- Backbone of a clean-room ball screw module, 450 mm long; 600 a year. It should be light: the module is lifted in by hand.
- Datum: x and y from the middle, z from the mounting face.
- Machine plate below: M6 screws at x ±37, y ±50 and ±150; 5 mm pins at x −37, y ±100, standing 4 proud. No dust may pass through these holes.
- Guide rail 42 x 9.5 x 330, underside at z 8, M4 x 12 screws in two rows 23 apart, pitch 40, reaching 7 below the rail. It needs a straight datum on its left edge.
- End brackets, 89 wide and 20 long, flush with the ends, feet at z 6: M5 screws from below at x ±31 and 4 mm dowels at x ±21.
- Side covers lie against x ±50, from z 20.5 up; M3 screws at y ±100, z 29; sealed by a 2.5 mm soft cord.
- Thrust 510 N; a crash puts about 2,200 N on one bracket.

The section is constant, so I extrude it in 6063-T6 and mill only what must be true: rail bed, bracket seats, sole and ends.

- The floor is 10 thick. Ledges 17 high stand over the M6 rows, so 12 mm threads with 14 mm drillings stay blind.
- The rail bed is cut 2 deep. Its left shoulder is the datum; the right side has 0.5 play.
- The sole's middle is relieved by 1 mm. The rail screws end level with that relief and never touch the machine plate.
- The bracket seats are 27 long, so the cutter's 6.5 corner radii lie beyond the 20 mm bracket.
- The bracket dowels take the crash: 2,200/(2·12.6) = 87 N/mm². The M5 heads sink 0.3 below the sole.
- The 5 mm walls hold the M3 threads. Near their top, a dovetail groove 2 deep keeps the cord and squeezes it by a fifth.

CAD program (build123d, mm):

```python
"""Base."""

from dataclasses import dataclass
from build123d import *

LENGTH = 450
END = LENGTH / 2
BASE_X, WALL_X, INSIDE_X, WALL_Z, FLOOR_Z = 51, 50, 45, 40, 10
LEDGE_X, LEDGE_Z = 31.5, 17  # keep the mounting holes blind
MOUNT_X, MOUNT_PITCH = 37, 100
SEAT_Z, SEAT_L, SEAT_R = 6, 27, 6.5  # bracket seats
PACKING_Z = 35.5
GROOVE_MOUTH, GROOVE_W, GROOVE_DEPTH = 2.2, 3.8, 2  # a dovetail that keeps the cord
SIDE_SCREW_Y = 100
SIDE_SCREW_Z = 29
RAIL_W = 42
RAIL_Z = 8
RAIL_HOLES = [(x, 40 * i - 140) for i in range(8) for x in (-11.5, 11.5)]
BRACKET_T = 20
BRACKET_Y = END - BRACKET_T / 2
FOOT_SCREW_X, FOOT_SUNK, DOWEL_X = 31, 0.3, 21  # the heads sink below the sole's face
DOWEL_D = 4
G14 = 13.16
UP = (0, 0, 1)
DOWN = (0, 0, -1)
BOTH = (-1, 1)
PITCH = {3: 0.5, 4: 0.7, 5: 0.8, 6: 1, G14: 1.337}
CORE = {3: 2.5, 4: 3.3, 5: 4.2, 6: 5, G14: 11.8}
CLEAR = {3: 3.4, 4: 4.5, 5: 5.5, 6: 6.6}
GRIP = 0.02  # a pressed dowel's hole is reamed so much under
SUNK_HEAD = 2.24  # ISO 10642, times the thread


@dataclass
class Holes:
    """Like holes in one face: their mouths, the face's outward normal, size and depth."""
    name: str
    at: list
    up: tuple
    d: float
    depth: float
    kind: str = "drill"  # or tap, ream
    blind: bool = False
    sink: float = 0
    counterbore: tuple = None

    @property
    def pilot(self):
        """Diameter and depth of the drill that goes first."""
        d, more = {"drill": (self.d, 0), "ream": (round(self.d - 0.2, 1), 1), "tap": (CORE.get(self.d), 2 * PITCH.get(self.d, 0))}[self.kind]
        return d, self.depth + more * self.blind

    def places(self, above=0):
        return [Plane(p, z_dir=self.up).offset(above).location for p in self.at]


def tapped(name, at, up, m, depth, blind=True):
    return Holes(name, at, up, m, depth, "tap", blind)


def sunk(name, at, up, m, depth, under=0):
    return Holes(name, at, up, CLEAR[m], depth, sink=SUNK_HEAD * m + 2 * under)


def drill(*groups):
    for holes in groups:
        with Locations(*holes.places()):
            if holes.sink:
                CounterSinkHole(holes.d / 2, holes.sink / 2, holes.depth, 90)
            else:
                Hole(holes.d / 2, holes.depth)
            if holes.counterbore:
                Hole(holes.counterbore[0] / 2, holes.counterbore[1])
            if holes.blind:
                Hole(holes.pilot[0] / 2, holes.pilot[1])


def outline(corners):
    """A face from its corners, (u, v) or (u, v, radius)."""
    with BuildSketch() as sketch:
        Polygon(*[c[:2] for c in corners], align=None)
        for u, v, r in [c for c in corners if len(c) == 3]:
            fillet(sketch.vertices().sort_by_distance((u, v))[0], r)
    face = sketch.face()
    return face if face.normal_at().Z > 0 else -face


def mirrored(half):
    return half + [(-c[0], *c[1:]) for c in reversed(half)]


def box(x, y, z, mode=Mode.ADD):
    """A box between the limits on each axis."""
    with Locations((sum(x) / 2, sum(y) / 2, sum(z) / 2)):
        Box(abs(x[1] - x[0]), abs(y[1] - y[0]), abs(z[1] - z[0]), mode=mode)


BASE_SECTION = mirrored([
    (16, 1), (17, 0), (48, 0), (49, 1), (BASE_X, 6.5), (BASE_X, 13), (WALL_X, 13),
    (WALL_X, PACKING_Z - GROOVE_MOUTH / 2), (WALL_X - GROOVE_DEPTH, PACKING_Z - GROOVE_W / 2, 0.4),
    (WALL_X - GROOVE_DEPTH, PACKING_Z + GROOVE_W / 2, 0.4), (WALL_X, PACKING_Z + GROOVE_MOUTH / 2),
    (WALL_X, WALL_Z, 0.5), (INSIDE_X, WALL_Z, 0.5), (INSIDE_X, LEDGE_Z), (LEDGE_X, LEDGE_Z, 0.5), (LEDGE_X, FLOOR_Z, 0.5)])
RAIL_BED = (-RAIL_W / 2, RAIL_W / 2 + 0.5)  # the left shoulder is the rail's datum
SEAT_X = INSIDE_X - 0.1
RAIL_TAPS = tapped("rail screws", [(x, y, RAIL_Z) for x, y in RAIL_HOLES], UP, 4, RAIL_Z, False)
MOUNT_TAPS = tapped("mounting holes", [(s * MOUNT_X, e * k * MOUNT_PITCH, 0) for e in BOTH for k in (0.5, 1.5) for s in BOTH], DOWN, 6, 12)
MOUNT_DOWELS = Holes("locating pins", [(-MOUNT_X, e * MOUNT_PITCH, 0) for e in BOTH], DOWN, 5, 8, "ream", True)  # in line with the rail's datum
FOOT_HOLES = sunk("bracket screws", [(s * FOOT_SCREW_X, e * BRACKET_Y, 0) for e in BOTH for s in BOTH], DOWN, 5, SEAT_Z, FOOT_SUNK)
BASE_DOWELS = Holes("bracket dowels", [(s * DOWEL_X, e * BRACKET_Y, SEAT_Z) for e in BOTH for s in BOTH], UP, DOWEL_D - GRIP, SEAT_Z, "ream")
WALL_TAPS = [tapped("cover screws", [(s * WALL_X, e * SIDE_SCREW_Y, SIDE_SCREW_Z) for e in BOTH], (s, 0, 0), 3, WALL_X - INSIDE_X, False) for s in BOTH]


def bracket_seat(end):
    return outline(mirrored([(SEAT_X, end * (END - SEAT_L), SEAT_R), (SEAT_X, end * (END + 2 * SEAT_R))]))


with BuildPart() as base:
    with BuildSketch(Plane.XZ):
        add(outline(BASE_SECTION))
    extrude(amount=END, both=True)
    box(RAIL_BED, (-END, END), (RAIL_Z, FLOOR_Z), Mode.SUBTRACT)
    with BuildSketch(Plane.XY.offset(SEAT_Z)):
        add([bracket_seat(e) for e in BOTH])
    extrude(amount=LEDGE_Z - SEAT_Z, mode=Mode.SUBTRACT)
    drill(RAIL_TAPS, MOUNT_TAPS, MOUNT_DOWELS, FOOT_HOLES, BASE_DOWELS, *WALL_TAPS)

result = base.part
```
